Two cameras and the plastic hood over them have to go onto a robot's head. Your part joins them to a flat shelf, 100 mm wide, that runs from 12 mm ahead to 44 mm behind a 14 mm cable hole; take that hole's centre as the datum. The shelf has M3 threads 14 mm either side, at the datum and 34 behind it. Each camera takes M3 screws from below, 43 mm out and 26 ahead, and 58 out and 14 behind. The hood is fixed from below by 2.9 mm screws on the centre line 34 ahead, and 56 either side 32 behind. Inside, the hood is 99 mm long, from 51 ahead to 47 behind, and about 150 wide, narrowing to 113 at the back. The cameras weigh 190 and 140 g, and the picture mustn't shake as the head turns. We build 100 heads a year.

With every interface flat and facing the same way, a plain laser-cut sheet does it: 3 mm aluminium, no bends and no threads. The cameras' own threads and the shelf's take the screws, so all screw holes are 3.4 mm clearance, which also lets the cameras be squared up before tightening.

The plate is wider than the shelf on purpose. Every camera and hood screw falls outside the shelf's edges, so a key reaches it from below with the plate already in place.

At 136 x 90 mm it fits inside the hood, and corners of 22 mm follow the hood where it narrows at the back. The cameras' middles lie over the shelf, and 330 g on 3 mm sheet is a light load. The 14 mm hole repeats the shelf's, for the cameras' leads.

The model, in OpenSCAD:

```openscad
// Camera plate. The cable hole's centre, the datum, lies at (0, -36); ahead is -y, and the underside is z = 0.

$fn = 96;

HEAD_SHEET_T = 3;  // the sheet's thickness
SHELF_SCREWS = [[-14, -36], [14, -36], [-14, -2], [14, -2]];
SHELF_HOLE = [-36, 14];  // y, diameter
CAMERA_PLATE = [-82, 8, 136, 22];  // front, back, width, corner
CAMERA_SCREWS = [[43, -62], [58, -22]];
POD_SCREWS = [[0, -70], [-56, -4], [56, -4]];
CLEAR_M3 = 3.4;
SIDES = [-1, 1];
CAMERA_HOLES = [for (k = SIDES, p = CAMERA_SCREWS) [k * p[0], p[1]]];

module outline() {
    front = CAMERA_PLATE[0];
    back = CAMERA_PLATE[1];
    width = CAMERA_PLATE[2];
    corner = CAMERA_PLATE[3];

    translate([0, (front + back) / 2])
        offset(r = corner)
            square([width - 2 * corner, back - front - 2 * corner], center = true);
}

module holes(d, places) {
    for (p = places)
        translate(p) circle(d = d);
}

linear_extrude(height = HEAD_SHEET_T)
    difference() {
        outline();
        holes(CLEAR_M3, concat(CAMERA_HOLES, POD_SCREWS, SHELF_SCREWS));
        holes(SHELF_HOLE[1], [[0, SHELF_HOLE[0]]]);
    }
```
